Each shelf of a small storage rack is screwed to two posts at its rear. Its front corners need support as well; this part holds the right-hand one.

Datum: the post's front face, the post's outer side, and the shelf's top.

- Post: 30 mm wide, with a slot for M4 nuts 15 mm in from its outer side, open over the whole height.
- Shelf: its front is 60 mm ahead of the post and its end 3.2 mm inside the post's outer side. A folded front lip reaches down to 23 mm below the top and must rest on this part. The sheet's underside is 2.7 mm below the top.
- Nothing may stand out past the post's outer side. A fork works from 50 mm inwards.
- Load: 90 N down on the front lip when the machine jams.
- Quantity: 300 a year.

The load hangs 60 in front of a single row of nuts, so the part is a short cantilever. One blank of 2.66 steel, laser-cut and bent twice, gives floor, side wall and rear tab, and is painted black.

The floor is 27 wide and lies 23 below the shelf's top, where the lip stands on it. The side wall is 27 high and flush with the post's outer side. It leaves 0.5 to the shelf's end and stiffens the floor nearly to the rear.

The tab is 21 high and stays under the shelf. Its one 4.5 hole lies 15 from the outer side, on the post's slot.

The weakest section is the foot of the tab, where the side wall has ended: 20.2 x 2.66. There 90 N x 57 mm gives 5,130 / 23.8 = 216 MPa. S235 steel bears that, with little to spare. A 1.5 relief parts the two bends.

The model, in build123d:

```python
"""Right shelf bracket."""

import math
from collections import namedtuple
from build123d import *

Y = Vector(0, 1, 0)
Z = Vector(0, 0, 1)
CLEARANCE = {3: 3.4, 4: 4.5, 5: 5.5, 8: 9}
COUNTERBORE = {3: 6.5, 4: 8, 5: 9.5, 8: 15}
COUNTERSINK = 2.24  # ISO 10642, times the thread
PROFILE = 30
SHELF_D = 60
ANGLE_T, ANGLE_LEG, ANGLE_TAB, ANGLE_HOLE_Z = 2.66, 27, 21, 14.5
Bore = namedtuple("Bore", "at way d depth through thread thread_depth seat seat_depth sink fit ream ream_depth", defaults=(True, 0, 0, 0, 0, 0, False, 0, 0))
Flange = namedtuple("Flange", "start end up outline windows", defaults=((),))
Sheet = namedtuple("Sheet", "t r outline flanges holes")


def clearance(m, at, way, depth, counterbore=0, sunk=False):
    """A through hole for a screw; at is its mouth on the side of the head."""
    return Bore(Vector(at), way, CLEARANCE[m], depth, seat=COUNTERBORE[m] if counterbore else 0, seat_depth=counterbore, sink=COUNTERSINK * m if sunk else 0)


def hole_section(hole):
    """(radius, depth) from the mouth down: countersink; counterbore, thread or reamed length; the hole; and the drill's point under a blind thread or dowel."""
    r, wide, deep = hole.d / 2, (hole.thread or hole.seat or hole.ream) / 2, hole.thread_depth or hole.seat_depth or hole.ream_depth
    if wide and deep >= hole.depth:
        r, wide = wide, 0
    top, point = wide or r, 0.3 * hole.d if (hole.thread or hole.ream) and not hole.through else 0
    mouth = [(hole.sink / 2, 0), (top, hole.sink / 2 - top)] if hole.sink else [(top, 0)]
    return [(0, 0), *mouth, *([(wide, deep), (r, deep)] if wide else []), (r, hole.depth), (0, hole.depth + point)]


def cut_holes(holes):
    add([Plane(hole.at, z_dir=hole.way) * Solid.revolve(outline_face(hole_section(hole), Plane.XZ), 360, Axis.Z) for hole in holes], mode=Mode.SUBTRACT)


def corners(outline):
    """For each (x, y) or (x, y, radius) of a closed outline: where its arc starts, its middle, its end, and the radius (negative if it turns right)."""
    points = [Vector(p[0], p[1]) for p in outline]
    for before, here, after, given in zip(points[-1:] + points, points, points[1:] + points[:1], outline):
        r = given[2] if len(given) > 2 else 0
        if not r:
            yield here, here, here, 0
            continue
        back, on = (before - here).normalized(), (after - here).normalized()
        half = math.acos(back.dot(on)) / 2
        middle = here + (back + on).normalized() * (r / math.sin(half) - r)
        yield here + back * (r / math.tan(half)), middle, here + on * (r / math.tan(half)), math.copysign(r, on.cross(back).Z)


def outline_face(outline, plane=Plane.XY, holes=()):
    def wire(points):
        arcs, edges = list(corners(points)), []
        for (start, middle, end, r), following in zip(arcs, arcs[1:] + arcs[:1]):
            if r:
                edges.append(Edge.make_three_point_arc(start, middle, end))
            if (following[0] - end).length > 1e-6:
                edges.append(Edge.make_line(end, following[0]))
        return Wire(edges)

    return plane * Face(wire(outline), [wire(hole) for hole in holes])


def prism(outline, length, plane=Plane.XY, mode=Mode.ADD, holes=()):
    """Extrudes an outline along its plane's normal."""
    extrude(outline_face(outline, plane, holes), length, dir=plane.z_dir, mode=mode)


def oblong(x0, x1, y0, y1, r=0):
    return [(x0, y0, r), (x1, y0, r), (x1, y1, r), (x0, y1, r)]


def plain_flange(start, end, up, leg, r=2, windows=()):
    length = math.dist(start, end)
    return Flange(start, end, up, [(0, 0), (0, leg, r), (length, leg, r), (length, 0)], windows)


def fold(sheet):
    """The flat face of a sheet piece, then each bend and its flange. A flange's outline is measured along its edge, and on from the end of the bend."""
    prism(sheet.outline, sheet.t)
    for flange in sheet.flanges:
        start, end = Vector(flange.start), Vector(flange.end)
        along = (end - start).normalized()
        out, centre = along.cross(Z), start + Z * (sheet.t + sheet.r if flange.up > 0 else -sheet.r)
        edge = outline_face(oblong(0, (end - start).length, 0, sheet.t), Plane(start, x_dir=along, z_dir=out))
        revolve(edge, Axis(centre, along * -flange.up), 90)
        upright = Plane(centre + out * sheet.r, x_dir=along, z_dir=out * flange.up)
        extrude(outline_face(flange.outline, upright, flange.windows), sheet.t, dir=out)


def shelf_bracket_sheet():
    """The right-hand angle under a shelf; the rear tab is screwed to the post.

    x = 0 is the post's outer side, y = 0 the angle's front edge, 60 ahead of the post, and z = 0 the floor's underside, 25.66 below the shelf's top.
    """
    bend, relief = 2 * ANGLE_T, 1.5
    side, tab = ((-bend, 0), (-bend, SHELF_D - bend - relief)), ((-bend - relief, SHELF_D - bend), (-ANGLE_LEG, SHELF_D - bend))
    outline = [(-ANGLE_LEG, 0, 1), *side, (-bend - relief, SHELF_D - bend - relief), *tab]
    flanges = [plain_flange(*side, 1, ANGLE_LEG - bend, 1), plain_flange(*tab, 1, ANGLE_TAB - bend)]
    return Sheet(ANGLE_T, ANGLE_T, outline, flanges, [clearance(4, (-PROFILE / 2, SHELF_D - ANGLE_T, ANGLE_HOLE_Z), Y, ANGLE_T)])


SHELF_BRACKET = shelf_bracket_sheet()
sheet = SHELF_BRACKET

with BuildPart() as piece:
    fold(sheet)
    cut_holes(sheet.holes)

result = piece.part
```
